This body carries the bearings and scanning board of a motor's optical encoder. 50,000 a year. Datum: the front face, on the axis; angles from +X.

- Two bearings, 10 x 19 x 5 mm, stand 2.5 mm apart, their outer rings bonded in. The rear one ends flush with the board's face at 13.5 mm. The front ring's seat sets the scanning gap: ±0.03 mm.
- Front: a flat spring, held by two M2.5 screws at ±12.5 mm on X.
- Rear: a 0.8 mm board, two M2 screws at radius 22, ±48°. Its pins, two radially, five across, 1.27 mm apart, stick out 0.7 mm underneath, round radius 21 at 25°.
- A dust ring with a 51 mm bore centres here; three M2 screws at radius 22, at 72°, 180° and 288°.
- Screws beside the body are driven from the rear, leaving 56 mm across.

Loads are small: 12 N of bearing preload, at up to 95 °C.

The shape is a hub with a plate behind it, which a die casts in A380 with 2° of draft on the hub. Only the faces and fits are turned.

The bearing bore is 19.02 mm, which leaves room for the bond. It ends on a floor at 1 mm, 12.5 mm below the board's face, and that depth carries the ±0.03 mm. The floor's 17 mm opening supports the outer ring and stays clear of the inner one.

A 31 mm hub leaves about 1.7 mm of metal on both sides of the M2.5 threads. The plate is 54 mm across, so a driver passes beside it. Its 50.7 mm step centres the dust ring with 0.3 mm of play. At the screws the plate is 4 mm thick, enough for M2 threads right through. A pocket of 4.6 x 8.3 mm, 1.2 mm deep, keeps the board's soldered pins off the metal.

The model, in build123d:

```python
"""Encoder housing."""

import math
from build123d import *

LEAD_IN = 0.3
CAST_DRAFT = 2
PITCH = {2: 0.4, 2.5: 0.45, 3: 0.5, 4: 0.7}
BOND = 0.02
ENCODER_BEARING = (10, 19, 5)
PAIR_GAP = 2.5
HOUSING_D, HOUSING_HUB_D, HOUSING_L, HOUSING_LIP = 54, 31, 13.5, 17
HOUSING_PLATE, HOUSING_RIM, HOUSING_PILOT, HOLDER_PLAY = 9.5, 12.5, 51, 0.3
PAIR_AT = HOUSING_L - 2 * ENCODER_BEARING[2] - PAIR_GAP  # the floor under the two bearings
HUB_PCD, HUB_TAP = 25, 5.5
DETECTOR_SCREWS = (-48, 48)
SCREW_R, HOLDER_SCREWS = 22, (72, 180, 288)
HEADER_R = 21
HEADER_ANGLE = 25
PIN_POCKET = (4.6, 8.3, 1.2)


def polar(radius, angle):
    return radius * math.cos(math.radians(angle)), radius * math.sin(math.radians(angle))


def lean(height, draft):
    return height * math.tan(math.radians(draft))


HUB_SCREWS = [(HUB_PCD / 2, 0), (-HUB_PCD / 2, 0)]
HEADER = Rot(0, 0, HEADER_ANGLE) * Pos(HEADER_R, 0)


def turned(points, mode=Mode.ADD):
    """Revolves a section of (radius, z) about Z, in the part that is being built."""
    with BuildSketch(Plane.XZ) as section:
        Polygon(*points, align=None)
    return revolve(section.sketch, Axis.Z, mode=mode)


def drilled(places, d, z0, z1):
    """Holes along Z from z0 to z1, in the part that is being built."""
    with Locations(*[(x, y, (z0 + z1) / 2) for x, y in places]):
        Cylinder(d / 2, abs(z1 - z0), mode=Mode.SUBTRACT)


def tapped(places, d, z, depth):
    """Blind threads from the face at z, with the tap drill's run-out and point; depth is signed."""
    way, r = math.copysign(1, depth), (d - PITCH[d]) / 2
    floor = z + depth + way * (1.5 * PITCH[d] + 0.1)
    with BuildPart(mode=Mode.PRIVATE) as hole:
        turned([(0, z), (d / 2, z), (d / 2, z + depth), (r, z + depth), (r, floor), (0, floor + way * lean(r, 20))])
    with Locations(*places):
        add(hole.part, mode=Mode.SUBTRACT)


HOUSING_SCREWS = [polar(SCREW_R, a) for a in (*DETECTOR_SCREWS, *HOLDER_SCREWS)]

seat, floor = (ENCODER_BEARING[1] + BOND) / 2, PAIR_AT
pilot = (HOUSING_PILOT - HOLDER_PLAY) / 2
with BuildPart() as housing:
    turned([(HOUSING_LIP / 2, 0), (HOUSING_HUB_D / 2, 0), (HOUSING_HUB_D / 2 + lean(HOUSING_PLATE, CAST_DRAFT), HOUSING_PLATE), (HOUSING_D / 2, HOUSING_PLATE),
            (HOUSING_D / 2, HOUSING_RIM), (pilot, HOUSING_RIM), (pilot, HOUSING_L - LEAD_IN), (pilot - LEAD_IN, HOUSING_L),
            (seat + LEAD_IN, HOUSING_L), (seat, HOUSING_L - LEAD_IN), (seat, floor), (HOUSING_LIP / 2, floor)])
    # Room for the header's solder joints
    with BuildSketch(Plane.XY.offset(HOUSING_L)):
        with Locations(HEADER):
            RectangleRounded(*PIN_POCKET[:2], 1.5)
    extrude(amount=-PIN_POCKET[2], mode=Mode.SUBTRACT)
    drilled(HOUSING_SCREWS, 2, HOUSING_PLATE, HOUSING_L)
    tapped(HUB_SCREWS, 2.5, 0, HUB_TAP)

result = housing.part
```
